A classroom robot arm has a forearm made of two side plates with a gripper deck between them. This is the driven plate. Measure from the elbow axis, with x towards the gripper and y up.

1. A one-armed servo horn lies on the outer face, along x. Its hub is 7 mm across. Two 2 mm screws enter it from the inner side at x = 8.5 and 13.5 mm.
2. The servo's fixed collar ends 3.7 mm inside the horn's seat, so the plate must fit between them and turn freely.
3. The gripper deck is up to 3.1 mm thick. It has two tabs 8 mm long, 7.5 mm to either side of the point (54, 4.3), along a line that rises 5 degrees towards the gripper.
4. A cross pillar with an M3 thread meets the inner face at x = 74 mm.
5. The servo stalls at 0.18 N m.
6. Yearly need: 3,000, from a sheet-cutting supplier.

The 3.7 mm between collar and horn settles the thickness. Plywood of 3 mm leaves 0.7 mm of running clearance, and the laser cuts the whole profile at once.

Round ends of 10.5 mm radius at the elbow and 9.5 mm near the tip are joined by hollow edges. The plate is 15 mm deep at its waist. A 7.3 mm hole takes the hub, and two 2.2 mm holes pass the horn screws.

The two deck slots are 8.25 x 3.25 mm and tilted by 5 degrees. They are the weak place, with only about 2 mm of wood above them. Below them at least 9.2 mm remains. If that strip alone took the stall torque, its stress would be 180 / (3 x 9.2² / 6) = 4.3 MPa, which plywood carries easily.

The pillar hole at x = 74 mm is 3.2 mm across and has 2.9 mm of wood to the end of the plate. The pillar's screw clamps the cheek against the pillar, which keeps the tabs in their slots without glue.

The model, in FreeCAD:

```python
"""Left forearm cheek."""

from math import sqrt
import FreeCAD as App
import Part
from FreeCAD import Vector

PLY = 3
TAB_PLAY = 0.25
M3_HOLE, M2_HOLE = 3.2, 2.2
HUB_HOLE = 7.3
HORN_HOLES = (8.5, 13.5)
FORE_L, FORE_ROOT_R, FORE_TIP_R, FORE_WAIST_R, FORE_PILLAR_AT = 69, 10.5, 9.5, 230, 74
CLAW_DECK_AT, CLAW_DECK_TILT = (54, 4.3), 5
DECK_TAB = 8
DECK_TAB_AT = 7.5


def horn_seat(screws=HORN_HOLES, screw_hole=M2_HOLE):
    """Holes for a horn's hub and its two screws."""
    hub = Part.makeCylinder(HUB_HOLE / 2, PLY)
    return [hub] + [Part.makeCylinder(screw_hole / 2, PLY, Vector(x, 0, 0)) for x in screws]


def waisted_link(x0, r0, x1, r1, waist_r):
    """Two round ends joined by hollow arcs that run into them."""
    along = ((waist_r + r0) ** 2 - (waist_r + r1) ** 2 + (x1 - x0) ** 2) / (2 * (x1 - x0))
    centre = Vector(x0 + along, sqrt((waist_r + r0) ** 2 - along ** 2), 0)
    a, b = [Vector(x, 0, 0) + (centre - Vector(x, 0, 0)).normalize() * r for x, r in ((x0, r0), (x1, r1))]
    a_low, b_low = Vector(a.x, -a.y, 0), Vector(b.x, -b.y, 0)
    arcs = [
        Part.Arc(a_low, Vector(x0 - r0, 0, 0), a),
        Part.Arc(a, Vector(centre.x, centre.y - waist_r, 0), b),
        Part.Arc(b, Vector(x1 + r1, 0, 0), b_low),
        Part.Arc(b_low, Vector(centre.x, waist_r - centre.y, 0), a_low),
    ]
    return Part.Face(Part.Wire([arc.toShape() for arc in arcs]))


def forearm():
    link = waisted_link(0, FORE_ROOT_R, FORE_L, FORE_TIP_R, FORE_WAIST_R).extrude(Vector(0, 0, PLY))
    holes = [Part.makeCylinder(M3_HOLE / 2, PLY, Vector(FORE_PILLAR_AT, 0, 0))]
    deck = App.Placement(Vector(*CLAW_DECK_AT, 0), App.Rotation(Vector(0, 0, 1), CLAW_DECK_TILT))
    length, width = DECK_TAB + TAB_PLAY, PLY + TAB_PLAY
    for x in (-DECK_TAB_AT, DECK_TAB_AT):
        slot = Part.makeBox(length, width, PLY, Vector(x - length / 2, -width / 2, 0))
        holes.append(slot.transformed(deck.toMatrix()))
    return link.cut(holes)


cheek = forearm().cut(horn_seat())

result = cheek
Part.show(result)
```
